Design the soft face of a vacuum gripper that lifts two cartons side by side. Two identical pieces are used, one on top of the other.

Datum: the gripper's centre.

- Above it is a flat aluminium plate, 390 x 270 mm with 20 mm corners. Air is drawn through small holes at x = ±54, ±88, ±122 and ±156 mm, each at y = ±18, ±54 and ±90 mm.
- Screw heads, 7.6 mm across and 2.2 mm high, stand out of the plate at (±178, ±113), (±34, ±113) and (±178, 0).
- Cartons: 205 x 300 mm each, meeting at x = 0, with tape and slightly uneven tops; 20.9 kg together.
- Vacuum: half a bar. Hold at least four times the weight.
- The outer piece wears and is replaced on site.
- 600 a year.

The face must seal on uneven card and tape, so it is closed-cell foam, which gives way but lets no air through sideways. Each sheet is 10 mm thick. A steel-rule die cuts that in one stroke with straight walls, and when the outer sheet is worn it can be peeled off by itself.

Each air hole gets a cell of 24 mm. The cells are 34 and 36 mm apart, so 10 to 12 mm of foam stay between them as a seal. Forty-eight cells at half a bar hold 48 x 452 mm² x 0.05 N/mm² = 1085 N, over five times the cartons' 205 N. The innermost cells end 42 mm from the line where the cartons meet, so none leaks into that gap.

Ten holes of 12 mm clear the screw heads, so the foam lies flat. The outline follows the plate.

CAD program (CadQuery, mm):

```python
"""Foam pad. 48 cells of 24 mm hold 1080 N at half a bar, five times the heaviest case."""

import cadquery as cq

MANIFOLD = (370, 240, 18)
MANIFOLD_WALL = 8
MANIFOLD_SPINE = 76
PAD = (390, 270)
FOAM_T = 10


def four(w, h):
    return [(i * w / 2, j * h / 2) for i, j in ((-1, -1), (1, -1), (1, 1), (-1, 1))]


SUCTION_SCREWS = (four(MANIFOLD[0] - 14, MANIFOLD[1] - 14) + four(MANIFOLD_SPINE - MANIFOLD_WALL, MANIFOLD[1] - 14)
                  + [(way * (MANIFOLD[0] / 2 - 7), 0) for way in (-1, 1)])
SUCTION_HOLES = [(way * x, y) for way in (-1, 1) for x in range(54, 170, 34) for y in range(-90, 91, 36)]
PAD_R, FOAM_HOLES = 20, (24, 12)  # cells, and holes for the screw heads


def make_pad_layer(thick, suction_d, screw_d):
    layer = cq.Workplane("XY").rect(*PAD).extrude(thick).edges("|Z").fillet(PAD_R)
    for places, d in ((SUCTION_HOLES, suction_d), (SUCTION_SCREWS, screw_d)):
        layer = layer.faces(">Z").workplane(origin=(0, 0, 0)).pushPoints(places).hole(d)
    return layer


result = make_pad_layer(FOAM_T, *FOAM_HOLES)
```
